The head of a four-channel pipetting arm has one fixed channel at its rear; the other three spread away from it. This part carries that channel on the head. Coordinates: x from the arm's middle, z from the bench.

Requirements:
- Head plate, whose rear edge it meets: M3 threads at x 39, z 450 and 498; 3 mm dowel holes at x 39, z 464 and 520.
- Fixed channel, 8.8 mm thick, in front: M2 threads in its far 2 mm at x -4, z 455, 490, 522; 3 mm dowel holes at x -4, z 468 and 510. The next channel is 0.2 mm beyond, so no screw may stand out.
- Spreading motor, NEMA 11, behind: axis x 21, z 452; 22 mm pilot, M2.5 on a 23 mm square; 70 N of thrust.
- Circuit board behind: M3 on 36 x 54 mm, centred at x 14, z 505.
- Sensor, 3 mm round, at x 23, z 520.
- Room: x -20 to 43, z 433 to 544.
- 150 a year.

Everything here bolts to one of two parallel faces, so a flat 8 mm plate of 6061 does the job, 53 mm wide and 103 mm high, milled and anodised.

What matters is that the fixed channel stands true to the head, because the other three are spaced from it. Four dowels do this, two into the head plate and two into the channel. Their 2.98 mm press holes are reamed in the same set-up, so the two pairs agree. The screws then have plain clearance holes.

The channel's M2 screws pass through plate and channel. Their heads sit in counterbores 0.3 mm deep: 7.7 + 8.8 = 16.5 mm. A standard 16 mm screw may be 0.35 mm longer or shorter, so the longest ends 0.15 mm inside the channel's far face and the shortest still has 1.15 mm of thread. Counterbores 0.7 mm deep would leave a screw of nominal length 0.1 mm inside, but the longest would stand out 0.25 mm, which misses the requirement. The motor is centred in a 22.1 mm bore. The board's four M3 holes are tapped in the plate, so no nuts are needed between plate and channel.

CAD program (CadQuery, mm):

```python
"""Rear end plate. Carries the datum channel, the span motor and the sense board."""

import cadquery as cq

CLEAR = {2: 2.4, 2.5: 2.9, 3: 3.4, 4: 4.5, 5: 5.5, 6: 6.6}  # ISO 273 medium clearance holes
MOTORS = {23: dict(side=56.4, length=41, holes=47.14, screw=5, pilot=38.1, shaft=6.35, out=24, encoder=18),  # NEMA faces
          17: dict(side=42.3, length=40, holes=31, screw=3, pilot=22, shaft=5, out=28, encoder=14),
          14: dict(side=35, length=34, holes=26, screw=3, pilot=22, shaft=5, out=22, encoder=7.5),
          11: dict(side=28, length=32, holes=23, screw=2.5, pilot=22, shaft=5, out=76, encoder=0)}
PLATE_T = 8
DOWEL_PRESS = 2.98
SPAN_RAIL_Z = (484, 520, 556)
DATUM_SCREWS, DATUM_DOWELS = [(-4, z) for z in (455, 490, 522)], [(-4, z) for z in (468, 510)]
DATUM_SINK = 0.3  # even the longest M2x16 ends inside the channel
HEAD_X = (35, 43)
HEAD_Z = (436, 586)
END_PLATE_TOP = 539
HEAD_SCREW_Z = (450, 498)
HEAD_DOWEL_Z = (464, 520)
SPAN_AT = (21, 452)
HALL_HOLE = 3.05
SPAN_HALL = (23, SPAN_RAIL_Z[1])
SENSE_BOARD, SENSE_BOARD_AT = (46, 64), (14, 505)
BOARD_EDGE = 5


def pattern(u, v, at=(0, 0)):
    """The corners of a u by v hole pattern."""
    return [(at[0] + a * u / 2, at[1] + b * v / 2) for a in (-1, 1) for b in (-1, 1)]


def board_holes(size, at=(0, 0)):
    return pattern(size[0] - 2 * BOARD_EDGE, size[1] - 2 * BOARD_EDGE, at)


def motor_holes(size, at=(0, 0)):
    return pattern(MOTORS[size]["holes"], MOTORS[size]["holes"], at)


HEAD_MID = sum(HEAD_X) / 2
END_DOWELS = DATUM_DOWELS + [(HEAD_MID, z) for z in HEAD_DOWEL_Z]

plate = (
    cq.Workplane("XY", origin=(-10, 0, HEAD_Z[0]))
    .box(HEAD_X[1] + 10, PLATE_T, END_PLATE_TOP - HEAD_Z[0], centered=False)
    .copyWorkplane(cq.Workplane("XZ"))
    .pushPoints([SPAN_AT]).hole(MOTORS[11]["pilot"] + 0.1)  # NEMA 11 face
    .pushPoints([(HEAD_MID, z) for z in HEAD_SCREW_Z]).hole(CLEAR[3])
    .pushPoints(END_DOWELS).hole(DOWEL_PRESS)
    .pushPoints(motor_holes(11, SPAN_AT)).hole(CLEAR[2.5])
    .pushPoints(DATUM_SCREWS).hole(CLEAR[2])
    .pushPoints(board_holes(SENSE_BOARD, SENSE_BOARD_AT)).hole(3)
    .pushPoints([SPAN_HALL]).hole(HALL_HOLE)
    .copyWorkplane(cq.Workplane("XZ", origin=(0, PLATE_T, 0)))
    .pushPoints(DATUM_SCREWS).circle(4.5 / 2).cutBlind(DATUM_SINK)
)

result = plate
```
